- Front, top and rear of a closed box that blanks a chassis bay; 50,000 a year, indoors. The front is seen.
- Datum: middle of the front face at shelf level; x right, y inward, z up (mm).
- Bay: opening 203.6 × 51.0 at least, side play up to 1.6. Its flat rim, at y = -0.6, must stop the box against a 40 N push; 5 mm is free each side.
- Tray nests inside: walls 1 thick, outer faces x = ±101.5, y = 4.5 to 124.5; rear lip's back at y = 126.85.
- Countersunk 3.2 rivets: face x = -93.5, 3, 93.5 at z = 10; rear x = ±45, z = 7 and x = ±93.5, z = 25. From outside the tray's walls: y = 28, 112 at z = 42.5.
- Lever sweeps z = 1.9 to 3.4, right of x = -16.
- M3 screw passes at x = -5.7, z = 12.5.
- Contact strip needs 14 slot pairs, 5.5 × 2, pitch 14.25, rows 9.2 apart about y = 16.3; it must bond electrically.

One strip of sheet can form face, top and rear wall, so only two deep folds are needed. I use 1.0 galvanised DX51D: a progressive die cuts it and makes the short bends, and a brake makes the deep folds. Only the face is powder coated, because the strip needs bare zinc.

- **Stops.** Four tabs, 6 wide, joggle 1.6 forward to bring their backs to the rim at y = -0.6. They reach x = ±104.7, which leaves 1.6 on the rim at the worst side play. The joggle and the reliefs beside it start at x = ±98.8, 0.9 inside the face's side bends, so the backs are flat from x = ±101.48 and seat even where the rim's edge lies at x = 101.5. Started level with those bends, the backs would be flat only from x = ±102.4; the joggle would strike that edge and stop the box 0.25 to 0.55 short in the narrowest opening.
- **Edges.** Between the tabs the face's sides turn back to y = 4, just short of the tray's walls.
- **Top.** Its flanges drop inside the tray's walls with 0.15 of room and take the side rivets.
- **Bottom.** The face ends at z = 3.8 over the lever, 0.4 clear. Left of it a skirt reaches down to z = 1, as does the rear wall, so neither scrapes the shelf.
- **Holes.** Outer rivet holes are 3.3 with 5.8 countersinks, which sink the heads. Those under the tray's walls are 3.4, for easy alignment.

The part in CadQuery (millimetres):

```python
"""Shell."""

from math import cos, radians, sin, tan
import cadquery as cq

WIDTH, HEIGHT, DEPTH = 203, 50, 128  # the closed box, outside
T, R = 1.0, 0.8  # sheet and inside bend radius
FIT = 0.15  # room on each side where shell and tray nest, which the rivets draw shut
CORNER, EASE = 2, 0.5  # radii of handled corners and of the strip's slots
BEND = T + R
FACE_X = WIDTH / 2 - BEND  # where the face's side bends begin
TOP_X = FACE_X - T - FIT  # the top's corner reliefs run in as far as its flanges' bends
SHELL_LOW = 1  # skirt and rear wall stand clear of the shelf
FACE_LOW, SKIRT_END = 3.8, -16  # right of the skirt, the face is cut back for the lever
RETURN_TOP, RETURN_END = 47.6, 4  # the face's edges are turned back
TAB_ZS, TAB_W, TAB_TIP, TAB_CORNER = (12, 34.5), 6, 104.7, 1
TAB_STEP, JOGGLE, RELIEF = 1.6, 45, 1.5
TAB_X = FACE_X - 0.9  # joggles and reliefs start inside the side bends, so that the tabs' backs are flat from the rim's edge
FLANGE_INSET, FLANGE_LOW = 3, 36  # the top's flanges inside the side walls
RIVET_HOLE = 3.3
RIVET_SINK = 5.8
RIVET_CONE = 120
INNER_HOLE = 3.4
RIVET_Z, FACE_RIVET_XS = 10, (-93.5, 3, 93.5)
SIDE_RIVET_YS = (28, 112)
SIDE_RIVET_Z = 42.5
LIP_RIVET, LAP_RIVET = (45, 7), (93.5, 25)  # x and z
FINGERS = 40
FINGER_PITCH = 4.75
HOOK_EVERY = 3
STRIP_Y = 16.3
SLOT_L, SLOT_W, SLOT_ROWS = 5.5, 2, 9.2
HOOKS = FINGERS // HOOK_EVERY + 1
HOOK_PITCH = HOOK_EVERY * FINGER_PITCH
SCREW_X = -5.7
SCREW_Z = 12.5
FACE_HOLE = 4
FROM_FRONT = (True, False, False)
RETURNS = list(zip([FACE_LOW, *(z + TAB_W / 2 + RELIEF for z in TAB_ZS)], [*(z - TAB_W / 2 - RELIEF for z in TAB_ZS), RETURN_TOP]))
FACE_RIVETS = [(x, RIVET_Z) for x in FACE_RIVET_XS]
SIDE_RIVETS = [(y, SIDE_RIVET_Z) for y in SIDE_RIVET_YS]
REAR_RIVETS = [(z, s * x) for s in (-1, 1) for x, z in (LIP_RIVET, LAP_RIVET)]  # z and x


def block(width, depth, height, y=0, z=0):
    """Box centred on x, with its front at y and its underside at z."""
    return cq.Workplane("XY", origin=(0, y, z)).box(width, depth, height, centered=FROM_FRONT)


def bent(body, bends, openings):
    """Sheet channel around the inside of body, bent at the edges bends and open at the faces openings."""
    return body.edges(bends).fillet(BEND).faces(openings).shell(-T)


# face and top
shell = (
    bent(block(2 * TOP_X, DEPTH, HEIGHT - SHELL_LOW, z=SHELL_LOW), "|X and >Z", "<Z or <X or >X")
    .cut(block(2 * TOP_X, T, FACE_LOW - SHELL_LOW, z=SHELL_LOW))
    .edges("|Y and <Z")
    .fillet(CORNER)
)

# skirt beside the lever
skirt = (
    cq.Workplane("XY", origin=(-FACE_X, 0, SHELL_LOW))
    .box(SKIRT_END + FACE_X, T, FACE_LOW - SHELL_LOW, centered=False)
    .edges("|Y and <Z")
    .fillet(CORNER)
)

# the top's flanges
flanges = (
    bent(
        block(2 * (TOP_X + BEND), DEPTH - 2 * FLANGE_INSET, HEIGHT - FLANGE_LOW, FLANGE_INSET, FLANGE_LOW),
        "|Y and >Z",
        "<Z or <Y or >Y",
    )
    .edges("|X and <Z")
    .fillet(CORNER)
)

shell = shell.union(flanges).union(block(2 * TAB_X, T, RETURN_TOP - FACE_LOW, z=FACE_LOW)).union(skirt)

for low, high in RETURNS:  # turned-back edges, between the tabs
    shell = shell.union(bent(block(WIDTH, RETURN_END, high - low, z=low), "|Z and <Y", ">Y or <Z or >Z"))

# stop tabs
run, drop = sin(radians(JOGGLE)), 1 - cos(radians(JOGGLE))  # of a bend, per unit of radius
fall = TAB_STEP - (BEND + R) * drop  # straight part of the joggle
slope = fall / tan(radians(JOGGLE))
tab_foot = TAB_X + (BEND + R) * run + slope
tabs = (
    cq.Workplane("XY")
    .moveTo(TOP_X, T)
    .lineTo(TAB_X, T)
    .tangentArcPoint((BEND * run, -BEND * drop))
    .line(slope, -fall)
    .tangentArcPoint((R * run, -R * drop))
    .lineTo(TAB_TIP, T - TAB_STEP)
    .lineTo(TAB_TIP, -TAB_STEP)
    .lineTo(tab_foot, -TAB_STEP)
    .tangentArcPoint((-BEND * run, BEND * drop))
    .line(-slope, fall)
    .tangentArcPoint((-R * run, R * drop))
    .lineTo(TOP_X, 0)
    .close()
    .extrude(TAB_W / 2, both=True)
    .edges("|Y and >X")
    .fillet(TAB_CORNER)
    .mirror("YZ", union=True)
)
for z in TAB_ZS:
    shell = shell.union(tabs.translate((0, 0, z)))

slots = (
    cq.Workplane("XY", origin=(0, STRIP_Y, HEIGHT))
    .rarray(HOOK_PITCH, SLOT_ROWS, HOOKS, 2)
    .rect(SLOT_L, SLOT_W)
    .extrude(-T)
    .edges("|Z")
    .fillet(EASE)
)

result = (
    shell.cut(slots)
    .copyWorkplane(cq.Workplane("XZ"))
    .pushPoints(FACE_RIVETS)
    .cskHole(RIVET_HOLE, RIVET_SINK, RIVET_CONE, T)
    .copyWorkplane(cq.Workplane("ZX", origin=(0, DEPTH, 0)))
    .pushPoints(REAR_RIVETS)
    .cskHole(RIVET_HOLE, RIVET_SINK, RIVET_CONE, T)
    .copyWorkplane(cq.Workplane("YZ", origin=(WIDTH / 2, 0, 0)))
    .pushPoints(SIDE_RIVETS)
    .hole(INNER_HOLE)
    .copyWorkplane(cq.Workplane("XZ"))
    .pushPoints([(SCREW_X, SCREW_Z)])
    .hole(FACE_HOLE, T)
)
```
